A surgical arm's tool drive hangs from its upper pivot on this stem. Heights are measured from the pivot's axis.

1. Below: a socket in the top of a laminate tool plate, 9.98 mm bore, from −66.8 down to −79.8 mm. An M4 screw crosses it at −72.8 mm, fore and aft.
2. At the pivot: an 80 mm disc and the 15 mm trunnion through it, both cross-bored 10.02 mm.
3. An M6 set screw comes along the trunnion from the far side at height 0. An M4 screw crosses the disc at +29 mm, fore and aft.
4. Load: 16 N of weight, 20 N along the stem either way, 17 N sideways at the pivot, and 1.7 N m from a friction pad that drags on the disc as the tool pitches.
5. The tool must not drop if a set screw loosens, and must not rattle.
6. Ten a year.

Ground and hardened 10 mm shafting comes to size, so it presses into the plate and slips through the reamed disc without any grinding here. At ten a year that is cheaper than turning and grinding a shaft. The work left is cutting to 143 mm, chamfering the ends, milling the flat and cross-drilling, which need carbide because the skin is hard.

Two 4.1 mm holes take the M4 screws, one in the plate and one in the disc. The weight hangs on these, so neither the press fit nor the clamping screw has to carry it. The M6 screw only takes up the play. It bears on a flat 0.5 mm deep and 8 mm long, where it cannot raise a burr that would jam the stem in its bore.

Bending is small: 17 N on 66.8 mm gives 1.1 N m at the plate's mouth. With the pad's 1.7 N m that is at most 2.8 N m, or 29 MPa in a 10 mm section. The top has a 1 mm chamfer to lead it up through the disc.

The model, in FreeCAD:

```python
"""Stem. Cut from ground shafting. The tool hangs on a screw through each cross hole; a set screw on the flat takes up the play at the pivot.
z runs up from the stem's foot, 79.8 below the pivot's axis; the flat, on -X, faces the far side."""

import math
import FreeCAD as App
import Part
from FreeCAD import Vector

LINK = 165
SPREAD = 40  # lean of the arm's links from upright, as drawn
LEAD = 0.5
ROD_D = 10
CROSS_SCREW, CROSS_HOLE = 29, 4.1  # from behind, this far above a clamp disc's middle; its hole through the stem
TAB_H = 186
TAB_T = 15
STEM_TOP, STEM_SCREW_H = 316, 180

RISE = 2 * LINK * math.cos(math.radians(SPREAD))  # the pivot's height above the arm's lower pivot, from which TAB_H, STEM_TOP and STEM_SCREW_H are measured too
STEM_FOOT, STEM_FLAT, STEM_FLAT_L = TAB_H - TAB_T + 2, 0.5, 8
STEM_FLAT_AT = round(RISE) - STEM_FOOT
STEM_HOLES = (STEM_SCREW_H - STEM_FOOT, round(RISE, 1) + CROSS_SCREW - STEM_FOOT)

r, length = ROD_D / 2, STEM_TOP - STEM_FOOT
stem = Part.makeCylinder(r, length)
stem = stem.makeChamfer(LEAD, [e for e in stem.Edges if e.CenterOfMass.z < 0.01])
stem = stem.makeChamfer(1, [e for e in stem.Edges if e.CenterOfMass.z > length - 0.01])

flat = Part.makeBox(ROD_D, ROD_D, STEM_FLAT_L, Vector(-r - ROD_D + STEM_FLAT, -r, STEM_FLAT_AT - STEM_FLAT_L / 2))
stem = stem.cut(flat)
for z in STEM_HOLES:
    stem = stem.cut(Part.makeCylinder(CROSS_HOLE / 2, 2 * ROD_D, Vector(0, -ROD_D, z), Vector(0, 1, 0)))

result = stem
Part.show(result)
```
